Design the hub of a chain-driven wheel for an indoor towing cart, 240 a year. Distances are from the chain's middle plane, outward. The hub runs on two 6204 bearings (20 × 47 × 14 mm) centred at 11 and 44 mm, with a 19 mm spacer between their inner rings. They are held on a fixed axle by a 28 mm washer and an M16 nut at the outer end, which a socket must reach. A rubber tread 49 mm wide and 150 mm across is moulded on, centred at 40 mm. The sprocket is a ring 5 mm thick, centred on the chain's plane, with a 52 mm bore and six M4 screws on a 61 mm circle. Peak torque is 24 N m, and the wheel carries up to 700 N.

Everything here is round and has to run true to the bearings, so the hub is turned from C45 in two chuckings: rim and outer bearing seat first, then the sprocket's pilot and the inner seat in soft jaws.

The bearing seats are 0.02 mm tight, because the outer rings turn with the wheel. Between them a 41 mm bore leaves a 3 mm shoulder for each ring. The tread's middle falls between the bearings, so the wheel's load doesn't overhang.

The sprocket sits on a pilot of 51.95 mm, which centres it, against a 70 mm face. The six M4 threads there take 24 N m / 30.5 mm, or about 790 N between them.

The rim is 126 mm across, which leaves 12 mm of rubber. On the outer side I bore it out to 110 mm, 14 mm deep. That saves weight and gives a socket room round the axle nut, while 8 mm of steel stays under the tread.

CAD program (OpenSCAD, mm):

```openscad
// Wheel hub.
//
// z points outward from the hub's inner end, which lies 2 mm inboard of the chain's middle plane.
// CHAIN_X and HUB_X are measured from the middle between the cart's two driven wheels.

$fn = 192;
eps = 0.01;

M4_PITCH = 0.7;
BALL_SEAT = 0.02;
WHEEL_D = 150;
WHEEL_W = 50;
TRACK = 290;
TREAD = 12;
CHAIN_X = 105;
TOOTH_W = 5;
HUB_X = 103;
HUB_PILOT = 52;
SPROCKET_PCD = 61;
BEARING_AT = [6, 39];
WHEEL_BEARING = [20, 47, 14];

HUB_FACE = CHAIN_X + TOOTH_W / 2 - HUB_X;
HUB_RIM = (TRACK - WHEEL_W) / 2 - HUB_X;
HUB_END = HUB_RIM + WHEEL_W;

function unit(v) = v / norm(v);

// Both ends of a step (diameter, from, to) as points of the half section.
function ends(step) = [[step[0] / 2, step[1]], [step[0] / 2, step[2]]];

module ring(pcd, count, start = 45) {
    for (k = [0 : count - 1])
        rotate([0, 0, start + 360 * k / count])
            translate([pcd / 2, 0, 0])
                children();
}

// A turned piece from steps (diameter, from, to), its outer edges chamfered.
module turned(outside, inside, edge = 0.5) {
    bore = [for (step = inside) each ends(step)];
    corners = [
        for (step = outside) each ends(step),
        for (i = [len(bore) - 1 : -1 : 0]) bore[i]
    ];
    n = len(corners);
    points = [
        for (i = [0 : n - 1])
            let (a = corners[(i + n - 1) % n], b = corners[i], c = corners[(i + 1) % n])
                each cross(b - a, c - b) > 0
                    ? [b + unit(a - b) * edge, b + unit(c - b) * edge]
                    : [b]
    ];
    rotate_extrude()
        polygon(points);
}

module wheel_hub() {
    d = WHEEL_BEARING[1];
    w = WHEEL_BEARING[2];
    first = BEARING_AT[0];
    second = BEARING_AT[1];

    difference() {
        turned(
            [
                [HUB_PILOT - 0.05, 0, HUB_FACE],
                [70, HUB_FACE, HUB_RIM],
                [WHEEL_D - 2 * TREAD, HUB_RIM, HUB_END]
            ],
            [
                [d - BALL_SEAT, 0, first + w],
                [d - 6, first + w, second],
                [d - BALL_SEAT, second, second + w],
                [110, second + w, HUB_END]
            ]
        );
        translate([0, 0, HUB_FACE - eps])
            ring(SPROCKET_PCD, 6, 0) {
                cylinder(d = 4, h = 9 + eps);
                cylinder(d = 4 - M4_PITCH, h = 11 + eps);
            }
    }
}

wheel_hub();
```
